Twelve hydraulic shut-off valves stand in a row across a pipe run, and whoever opens a fitting there spills some oil. Catch it.

- The tray lies on the floor between two cross members, each 1,030 mm long and 19 mm high, with 426.9 mm between their faces. It may be fixed to them; they are weldable aluminium.
- Signal cables cross the space through 7 mm holes at the members' mid-height.
- The valves' undersides are 18 mm above the floor, and the outermost valve bodies reach 431 mm from the middle, their levers 466 mm.
- Hold at least 1 litre.
- Non-magnetic, resistant to oil, and easy to wipe out.
- 5 a year.

The cross members already make two walls, so the tray needs only a floor and two rims. It is one piece of 1.9 mm 5052 aluminium, which folds well and can be welded to the members. Those seams close its ends.

It is cut to the full 426.9 mm gap and folded to 1,030 mm wide, level with the members' ends. The rims are 18 mm high, just below the members' tops, and stand well outside the valves. The inside bends have a 2 mm radius, so a cloth reaches everything.

The cable holes set the capacity, not the rims. Their chamfered lower edges lie 5.5 mm above the floor, which leaves 3.6 mm of oil: 1,026 × 427 × 3.6 = 1.6 litres. The cut edges are broken by 0.3 mm on the flat blank, because hands will wipe along them.

The part in OpenSCAD (millimetres):

```openscad
// Drip tray. The cross members close its ends.

$fn = 96;

SHEET_BREAK = 0.3;
MEMBER_L = 1030;
MEMBER_W = 38.1;
ROWS_Y = [830, 2075, 2540, 4450, 5550, 6650, 7750, 8850, 9950];
TRAY_T = 1.9;
TRAY_RIM = 18;
TRAY_R = 2;
TRAY_L = ROWS_Y[2] - ROWS_Y[1] - MEMBER_W;

eps = 0.01;
bend_x = MEMBER_L / 2 - TRAY_T - TRAY_R;  // centres of the bends
bend_z = TRAY_T + TRAY_R;

// Section of a trough with bends of radius r, filled up to top
module trough(r, top) {
    hull()
        for (x = [-bend_x, bend_x])
            translate([x, bend_z]) circle(r);
    translate([-bend_x - r, bend_z])
        square([2 * (bend_x + r), top - bend_z]);
}

// The outside of the tray, broken along both ends
module outside() {
    r = TRAY_R + TRAY_T;
    hull() {
        linear_extrude(TRAY_L - 2 * SHEET_BREAK, center = true)
            trough(r, TRAY_RIM);
        linear_extrude(TRAY_L, center = true)
            trough(r - SHEET_BREAK, TRAY_RIM);
    }
}

// The hollow of the tray, flared at both ends
module inside() {
    top = TRAY_RIM + 1;
    linear_extrude(TRAY_L + eps, center = true)
        trough(TRAY_R, top);
    for (side = [0, 1])
        mirror([0, 0, side])
            hull() {
                translate([0, 0, TRAY_L / 2 - SHEET_BREAK])
                    linear_extrude(eps) trough(TRAY_R, top);
                translate([0, 0, TRAY_L / 2])
                    linear_extrude(eps) trough(TRAY_R + SHEET_BREAK, top);
            }
}

// The square edges along the top of both rims
module rim_breaks() {
    linear_extrude(TRAY_L + 2, center = true)
        for (side = [-1, 1], x = [MEMBER_L / 2 - TRAY_T, MEMBER_L / 2])
            translate([side * x, TRAY_RIM])
                circle(SHEET_BREAK, $fn = 4);
}

rotate([90, 0, 0])
    difference() {
        outside();
        inside();
        rim_breaks();
    }
```
